- Job: the top of a bench filler's cabinet. It carries five pumps and keeps spilled salt buffer off the electrics below.
- Datum: front left corner of the top face; X right, Y to the rear.
- Cabinet walls: 440 × 200 outside, corner radius 3.5. The deck is joined to their top edges.
- Pumps: axes at X 60, 150, 240, 330 and 420. Each has M5 screws at ±12 from its axis, at Y 28 and 62, into a bar below.
- That bar has two more M5 screws, at (92, 45) and (362, 45).
- Beside each axis: M14 air unions at -42, Y 134 and 171; an M12 cable gland at -31, Y 152.
- Rear cover: X 4 to 360, outer face at Y 201.5, top edge 12 below the deck's top.
- Left wall: an open fan grille, its top 37.5 below the deck's top, and lower down the mains switch and mains inlet, all between Y 39 and 180.
- Load: 2 kg a pump, overhanging the rear. Working forces stay inside the pumps.
- 60 a year, no dies.

The deck has to shed liquid, carry about 10 kg and take 37 holes in exact places. I laser-cut it from 1.5 mm 304, which can be welded to the walls and wiped daily, and bend it once.

The flat top follows the walls' outline, 440 × 200 with 3.5 mm corners, so the weld runs along an outside corner. Holes are 5.5 for M5, 14.2 for the unions and 12.3 for the glands. The last two are close, so that sealing rings can cover them. The 22 M5 holes have no rings, and buffer could creep past their screws onto the electrics. So the bar is bedded against the deck in silicone sealant, all round each hole, and the screws go in with soft thread sealant, renewed whenever one is undone. The silicone is the neutral-cure kind, as the vapour of the acid kind corrodes electrics.

The rear edge turns down into a lip 25 high. It stiffens the edge under the pumps' overhang. Its inner face lies at Y 202, 0.5 clear of the cover, and it hangs 13 below the cover's top edge, so a spill runs down outside the cabinet. The lip spans X 4 to 360 like the cover and starts past the rounded corner. The whole bend lies behind the deck's edge, so it needs no relief cuts.

Over a bare left edge, a spill would run down the wall into the fan grille and over the mains switch and inlet. So a 304 strip, 5 high and 1.5 thick, is seam-welded upright along the straight part of that edge, Y 3.5 to 196.5. What gets round its ends runs down at the corners, at least 16 from the grille, switch and inlet. The strip clears the nearest union's hexagon, which begins at X 8.

The model, in OpenSCAD:

```openscad
// Deck. Z = 0 is its underside; the top face lies at Z = 1.5.

$fn = 96;

CLEAR_5 = 5.5;  // ISO 273 medium clearance hole for M5
WIDTH = 440;
DEPTH = 200;
SHEET = 1.5;
BEND_R = 2;
CORNER_R = BEND_R + SHEET;
DECK_LIP = 25;  // stiffens the deck under the pumps' rear ends, and sheds spills over the rear cover
STRIP_H = 5;  // strip welded upright on the left edge; keeps spills off that wall's fan grille, mains switch and mains inlet
COVER_X = [4, 360];
BULKHEAD_HOLE = 14.2;
GLAND_HOLE = 12.3;
PUMPS = 5;
PUMP_PITCH = 90;
FIRST_PUMP = 60;
PUMP_X = [for (i = [0 : PUMPS - 1]) FIRST_PUMP + i * PUMP_PITCH];
BED_SCREWS = [for (x = [-12, 12], y = [28, 62]) [x, y]];
// from each pump's axis
UNIONS = [[-42, 134], [-42, 171]];
DECK_GLAND = [-31, 152];
STIFFENER_AT = [PUMP_X[2], 45];
STIFFENER_SCREWS = [for (i = [0, 3]) [PUMP_X[i] + 32, STIFFENER_AT[1]]];

length = COVER_X[1] - COVER_X[0];
eps = 0.01;

// Section of a right-angled bend, centred on the bend's axis.
module bend_section(radius, thickness) {
    outer = radius + thickness;
    intersection() {
        difference() {
            circle(outer);
            circle(radius);
        }
        square(outer + eps);
    }
}

// The deck's flat top, up to where its rear lip begins to bend.
module deck_face() {
    difference() {
        translate([CORNER_R, CORNER_R])
            offset(r = CORNER_R)
                square([WIDTH - 2 * CORNER_R, DEPTH - 2 * CORNER_R]);

        // sealed by the bar's silicone bed and thread sealant
        for (p = PUMP_X, at = BED_SCREWS)
            translate([p + at[0], at[1]]) circle(d = CLEAR_5);
        for (at = STIFFENER_SCREWS)
            translate(at) circle(d = CLEAR_5);

        for (p = PUMP_X, at = UNIONS)
            translate([p + at[0], at[1]]) circle(d = BULKHEAD_HOLE);
        for (p = PUMP_X)
            translate([p + DECK_GLAND[0], DECK_GLAND[1]]) circle(d = GLAND_HOLE);
    }
}

// Section of the rear lip, with a short flat that runs into the deck.
module lip_section() {
    translate([DEPTH - SHEET, 0])
        square(SHEET);
    translate([DEPTH, -BEND_R])
        bend_section(BEND_R, SHEET);
    translate([DEPTH + BEND_R, SHEET - DECK_LIP])
        square([SHEET, DECK_LIP - CORNER_R]);
}

union() {
    linear_extrude(SHEET)
        deck_face();

    translate([COVER_X[0], 0, 0])
        rotate([90, 0, 90])
            linear_extrude(length)
                lip_section();

    translate([0, CORNER_R, 0])
        cube([SHEET, DEPTH - 2 * CORNER_R, SHEET + STRIP_H]);
}
```
